Please design the threaded seat for a buffer's M12 bolt in the end of an aluminium crane housing. Buffers get changed, and the soft metal should not wear out.

All depths run from the end face. The housing offers a hole tapped M16 x 1 with a flat seat 18 mm across at 1.3 mm. A 21 mm pin crosses behind it; its bore starts at 12 mm and must stay free. The bolt reaches 11 mm deep.

A flat steel disc lies on the end face and carries the buffer's blow, so nothing may stand proud. The bolt only holds the buffer on, with about 8 kN when screwed in by hand. The seat must not unscrew with the bolt, which has medium thread locker. Quantity: 20,000 a year.

Steel takes the repeated screwing, and a load of 8 kN asks little of it, so free-cutting 11SMnPb30 turned from bar is enough. The bush is threaded M12 inside and M16 x 1 outside, then plated.

A collar of 17.6 x 1.2 mm stops it on the seat. It can be driven tight there, which resists unscrewing, and the depth is fixed at the same time. The collar's grip alone could give way before the bolt's thread locker does, so the M16 x 1 thread goes in with high-strength thread locker. The collar ends 0.1 mm under the end face, clear of the disc. With a length of 11.3 mm the bush stops 0.6 mm short of the pin's bore and still covers the bolt's full reach.

A neck of 14.7 mm behind the collar gives the threading tool a place to run out. A 0.6 mm chamfer and a 13 mm countersink lead the threads in.

The model, in build123d:

```python
"""Buffer bush. Origin on the axis in the collar's outer face, 0.1 mm under the housing's end face; z points out of the housing."""

from build123d import *

BUSH_D = 16
BUSH_L = 11.3
BUSH_LEAD = 0.6
BUSH_NECK_D = 14.7
BUSH_NECK_L = 1.5
COLLAR_D = 17.6
COLLAR_T = 1.2
M12 = 12
M12_SINK = 13
DOWN = (Align.CENTER, Align.CENTER, Align.MAX)

with BuildPart() as bush:
    Cylinder(BUSH_D / 2, BUSH_L, align=DOWN)
    chamfer(bush.edges().sort_by(Axis.Z)[0], BUSH_LEAD)
    Cylinder(COLLAR_D / 2, COLLAR_T + BUSH_NECK_L, align=DOWN, mode=Mode.SUBTRACT)
    Cylinder(BUSH_NECK_D / 2, COLLAR_T + BUSH_NECK_L, align=DOWN)
    Cylinder(COLLAR_D / 2, COLLAR_T, align=DOWN)
    CounterSinkHole(M12 / 2, M12_SINK / 2, counter_sink_angle=90)

result = bush.part
```
